- Keeps weed and stones off a ducted thruster under a survey boat, and is one of the boat's feet ashore.
- Datum: thruster axis at the duct's mouth; x aft, z up.
- Boat's flat underside: z +38. M4 threads in it at x −208, −122 and −27, y ±33.5.
- Duct: 69 mm outside, x 0 to 46. Motor nose reaches x −42. Cable clips at 45° above either side reach 50 mm radius, at x 21 to 27.
- Mounting plate on the underside: 53 mm wide, x −70 to 39.
- Lowest point: no deeper than z −45, for shallow water.
- Water and weed come from ahead at 1 m/s; flow to the propeller must stay free.
- Knock: 100 N sideways at the bottom edge.
- Two a boat, 240 a year.

Weed should slide off, not pile up. The front is therefore a grille raked at 29°, which leads it down and under the floor. At the top the grille turns into a tab, flat against the boat, so no slit is left there to catch strands; the first two screws hold it and it braces the cage.

The cage is one piece of 2 mm 5052, laser-cut and folded in six bends, then powder-coated. This alloy bends without cracking and suits river water. The sides stand 94 mm apart outside, about 10 mm clear of the duct, and end 10 mm ahead of the cable clips. Their 19 mm flanges stop 1.5 mm short of the mounting plate.

Four rows of 9 mm slots in each side and 6 and 8 mm slots in grille and floor feed the propeller. The 8 mm slots also let the rear four screws and their driver through.

The floor lies at z −37, only 0.5 mm below the duct, which saves depth but passes on hard blows. I estimate 56 MPa at 100 N; to be tested.

The model, in CadQuery:

```python
"""Guard. Folded cage: floor, two slotted sides with flanges under the wing, and a raked grille that sheds weed and ends in a tab, flat on the wing.

The wing is the boat's flat underside. Here x counts from the boat's own origin and z from the underside of the guard's floor, so the brief's datum lies at x 682, y 0, z 37.
"""

import math
import cadquery as cq

WING_Z = 75
GUARD_T, GUARD_R, GUARD_W, GUARD_FLANGE = 2, 2, 94, 19
GUARD_TOE_X, GUARD_AFT_X, GUARD_TAIL_X, GUARD_RAKE, RAMP_W = 619, 693, 716, 29, 84
GUARD_SLOT_ZS, GUARD_SLOT_W, GUARD_SLOT_LAND, GUARD_SLOT_R, GUARD_TAIL_R = (15, 30, 45, 60), 9, 8, 4, 8
GUARD_TAB_X, GUARD_SCREW_XS, GUARD_SCREW_Y, GUARD_HOLE = 466, (474, 560, 655), 33.5, 4.8  # the first pair holds the grille's tab
GRILLE_SLOTS = [(s * y, w) for y, w in ((6.5, 6), (19.5, 6), (GUARD_SCREW_Y, 8)) for s in (-1, 1)]  # y and width; the screws go in through the outer pair
GUARD_SCREWS = [(x, s * GUARD_SCREW_Y) for x in GUARD_SCREW_XS for s in (-1, 1)]
sin, cos, tan = (lambda a, f=f: f(math.radians(a)) for f in (math.sin, math.cos, math.tan))
GUARD_BEND = GUARD_R + GUARD_T
GUARD_NOSE_X = GUARD_TOE_X - (WING_Z - 2 * GUARD_BEND) / tan(GUARD_RAKE)
RAMP_X = GUARD_TOE_X - 2
RAMP_L = (WING_Z - GUARD_T - (GUARD_BEND + GUARD_R) * (1 - cos(GUARD_RAKE))) / sin(GUARD_RAKE)
RAMP = cq.Plane(
    origin=(RAMP_X - GUARD_BEND * sin(GUARD_RAKE), 0, GUARD_BEND * (1 - cos(GUARD_RAKE))),
    xDir=(cos(GUARD_RAKE), 0, -sin(GUARD_RAKE)),
    normal=(sin(GUARD_RAKE), 0, cos(GUARD_RAKE)),
)  # underside of the raked front, where its bend ends
BROW_X = RAMP_X - RAMP_L * cos(GUARD_RAKE) - (GUARD_BEND + GUARD_R) * sin(GUARD_RAKE)  # where the tab's bend ends
GUARD_NOTCH, GUARD_NOTCH_R = (GUARD_TOE_X, RAMP_W / 2), 0.8  # the corner between the grille and a side
RAMP_SLOTS, FLOOR_SLOTS = (-RAMP_L + 20, -12), (GUARD_TOE_X + 8, GUARD_AFT_X - 14)


def guard_slots():
    """From x, to x and height of each slot in a side."""
    return [(GUARD_TOE_X - (z - GUARD_BEND) / tan(GUARD_RAKE) + 2 * GUARD_SLOT_LAND, GUARD_AFT_X - GUARD_SLOT_LAND, z) for z in GUARD_SLOT_ZS]


def grille(plane, x0, x1):
    """The row of slots between those two x."""
    slots = cq.Workplane(plane)
    for y, width in GRILLE_SLOTS:
        slots = slots.pushPoints([((x0 + x1) / 2, y)]).slot2D(x1 - x0, width)
    return slots.extrude(GUARD_T)


length = GUARD_AFT_X - GUARD_NOSE_X
middle = cq.Workplane("XY", origin=((GUARD_NOSE_X + GUARD_AFT_X) / 2, 0, WING_Z / 2))
inside = middle.box(length + 2, GUARD_W - 2 * GUARD_T, WING_Z - 2 * GUARD_T, combine=False).edges("|X").fillet(GUARD_R)
opening = middle.box(length + 2, GUARD_W - 2 * GUARD_FLANGE, WING_Z, centered=(True, True, False), combine=False)
guard = middle.box(length, GUARD_W, WING_Z, combine=False).edges("|X").fillet(GUARD_BEND).cut(inside).cut(opening)

front = (
    cq.Workplane("XZ")
    .polyline([(GUARD_NOSE_X, WING_Z - GUARD_BEND), (GUARD_NOSE_X, -1), (GUARD_TOE_X, -1), (GUARD_TOE_X, GUARD_BEND)])
    .close()
    .extrude(GUARD_W, both=True)
)
guard = guard.cut(front)
for x0, x1, z in guard_slots():
    slot = cq.Workplane("XY", origin=((x0 + x1) / 2, 0, z)).box(x1 - x0, 2 * GUARD_W, GUARD_SLOT_W)
    guard = guard.cut(slot.edges("|Y").fillet(GUARD_SLOT_R))

floor = (
    cq.Workplane("XY", origin=(RAMP_X, 0, 0))
    .box(GUARD_TAIL_X - RAMP_X, RAMP_W, GUARD_T, centered=(False, True, False))
    .edges("|Z and >X")
    .fillet(GUARD_TAIL_R)
)
guard = (
    guard.union(floor)
    .edges("|Z")
    .filter(lambda e: math.dist((e.Center().x, abs(e.Center().y)), GUARD_NOTCH) < 0.01)
    .fillet(GUARD_NOTCH_R)
)

toe_bend = (
    cq.Workplane("YZ", origin=(RAMP_X, 0, GUARD_BEND))
    .moveTo(0, -GUARD_BEND)
    .rect(RAMP_W, GUARD_T, centered=(True, False))
    .revolve(GUARD_RAKE, (0, 0, 0), (1, 0, 0))
)
ramp = (
    cq.Workplane(RAMP)
    .moveTo(-RAMP_L, 0)
    .rect(RAMP_L, RAMP_W, centered=(False, True))
    .extrude(GUARD_T)
    .cut(grille(RAMP, *RAMP_SLOTS))
)
brow_bend = (
    cq.Workplane("YZ", origin=(BROW_X, 0, WING_Z - GUARD_BEND))
    .moveTo(0, GUARD_R)
    .rect(RAMP_W, GUARD_T, centered=(True, False))
    .revolve(GUARD_RAKE, (0, 0, 0), (1, 0, 0))
)
tab = (
    cq.Workplane("XY", origin=(GUARD_TAB_X, 0, WING_Z - GUARD_T))
    .box(BROW_X - GUARD_TAB_X, RAMP_W, GUARD_T, centered=(False, True, False))
    .edges("|Z and <X")
    .fillet(GUARD_TAIL_R)
)
guard = guard.union(toe_bend).union(ramp).union(brow_bend).union(tab)

screw_holes = (
    cq.Workplane("XY", origin=(0, 0, WING_Z))
    .pushPoints(GUARD_SCREWS)
    .circle(GUARD_HOLE / 2)
    .extrude(-GUARD_T)
)
guard = guard.cut(grille("XY", *FLOOR_SLOTS)).cut(screw_holes)

result = guard
```
